As a gantry's carriage travels, it pulls along the end of a cable chain that lies in a tray behind it, and this part makes the link. Datum is a line on the carriage's deck, y to the rear and z up. The chain bends at 100 mm radius, so its moving end must rest on a level face at z = 134, held by two M6 screws at x = 0, y = 108 and 168. The deck ends at y = 26 and has M6 threads at x = ±40, y = −36. The tray's edge begins at y = 54 and stands up to z = 26; it must pass freely beneath. The chain is 118 mm wide in y. It loads the part with about 100 N, downward or along the travel. Two 4.8 mm ribs can be welded on at x = 0. Twenty are needed yearly, indoors.

The chain's end sits high and behind the deck, with the tray passing between, which calls for a Z shape: a foot on the deck, an upright, and a shelf reaching out over the tray. One strip of 6.35 mm S235, laser-cut and bent twice, gives all three.

The shelf's top is at 134 mm, and it reaches y = 197, past the chain's rear screw. Its underside is more than 100 mm above the tray's edge. The strip is 118 mm wide, which takes in both deck screws. With 100 N at y = 138, the upright sees 6 × 13,800 / (118 × 6.35²) = 17 MPa before the ribs help; they are for stiffness.

The chain's M6 holes are tapped in the shelf, as nobody could hold a nut over the tray. The foot runs 58 mm forward to take its two screws. It is painted.

CAD program (CadQuery, mm):

```python
"""Tow bracket."""

import cadquery as cq

T6 = 6.35
CLEAR = {3: 3.4, 4: 4.5, 5: 5.5, 6: 6.6, 8: 9, 10: 11, 12: 13.5, 16: 17.5}  # ISO 273 medium


def pair(a, x=0, y=0):
    return [(x - a, y), (x + a, y)]


CHAIN_SCREWS = 30
Y_TRAY_AT = (-65, 152)
TOW_Y = 14
TOW_W = 118
TOW_H = 134
TOW_FOOT = 58
TOW_SHELF = 197
TOW_SCREWS = pair(40, y=-36)

# Sheet bent at right angles with an inner radius of 1.3 t
radius = round(1.3 * T6, 1)

part = (
    cq.Workplane("YZ")
    .polyline([
        (-TOW_FOOT, 0),
        (T6, 0),
        (T6, TOW_H - T6),
        (TOW_SHELF, TOW_H - T6),
        (TOW_SHELF, TOW_H),
        (0, TOW_H),
        (0, T6),
        (-TOW_FOOT, T6),
    ])
    .close()
    .extrude(TOW_W / 2, both=True)
)
for y, z, r in [
    (0, T6, radius),
    (T6, 0, radius + T6),
    (T6, TOW_H - T6, radius),
    (0, TOW_H, radius + T6),
]:
    part = part.edges(cq.selectors.NearestToPointSelector((0, y, z))).fillet(r)

top = cq.Workplane("XY", origin=(0, 0, TOW_H))
part = part.copyWorkplane(top).pushPoints(TOW_SCREWS).hole(CLEAR[6])
part = (
    part.copyWorkplane(top)
    .pushPoints([(0, Y_TRAY_AT[1] - TOW_Y + dy) for dy in (-CHAIN_SCREWS, CHAIN_SCREWS)])
    .hole(6)
)

result = part
```
